The angle sensor of a servo motor reads a glass disc on the rear end of the shaft. This part carries the disc and also holds the rear bearing on the shaft. Datum: the rear face of that bearing's inner ring.

- Shaft end: 5.99 mm diameter, standing 4.4 mm out, with an M2.5 thread for a 6 mm long screw.
- Bearing inner ring: 6 mm bore, 8.9 mm outside. Only this ring may be touched.
- Glass disc: 22 mm outside, 8.4 mm bore, 0.7 mm thick, front face 4.9 mm from the datum. It is shifted by hundredths of a millimetre to centre it, then glued.
- A fixed wall with a 10.2 mm hole lies from 0.7 to 2.9 mm.
- The screw's head must end within 8.3 mm.
- Up to 5000 rpm, with quick reversals; 100,000 a year.

It is a cap: 8 mm outside, 6.2 mm long, with a 6 mm bore closed at the far end. The screw passes a 2.7 mm hole in the 1.5 mm end wall and draws the cap's foot against the bearing ring. For that the bore is 4.7 mm deep, so the 4.4 mm shaft end never reaches its floor. At 8 mm the foot stays inside the 8.9 mm ring and clears the fixed wall's hole by 1.1 mm all round.

The disc lies on a flange 13 mm across and 1.2 mm thick, whose face is 4.9 mm from the foot. The flange begins at 3.7 mm, 0.8 mm behind the fixed wall. Above it the 8 mm boss leaves the disc 0.2 mm each way for centring.

Aluminium 6061 keeps the inertia low. Turning suits a round part whose foot, bore and flange must run true to each other.

The model, in CadQuery:

```python
"""Disc hub. A cap on the shaft's end; the centre screw draws it against the rear bearing's inner ring."""

import cadquery as cq

LEAD_IN = 0.3
HUB_BORE = 6
HUB_D, HUB_L, HUB_FLANGE_D, HUB_FLANGE_AT, HUB_FLANGE_T = 8, 6.2, 13, 3.7, 1.2
HUB_BORE_L, HUB_HOLE = 4.7, 2.7

flange = (
    cq.Workplane("XY")
    .workplane(offset=HUB_FLANGE_AT)
    .circle(HUB_FLANGE_D / 2)
    .extrude(HUB_FLANGE_T)
)

hub = (
    cq.Workplane("XY")
    .circle(HUB_D / 2)
    .extrude(HUB_L)
    .faces(">Z")
    .edges()
    .chamfer(LEAD_IN)
    .union(flange)
    .faces("<Z")
    .workplane()
    .cboreHole(HUB_HOLE, HUB_BORE, HUB_BORE_L)
)

result = hub
```
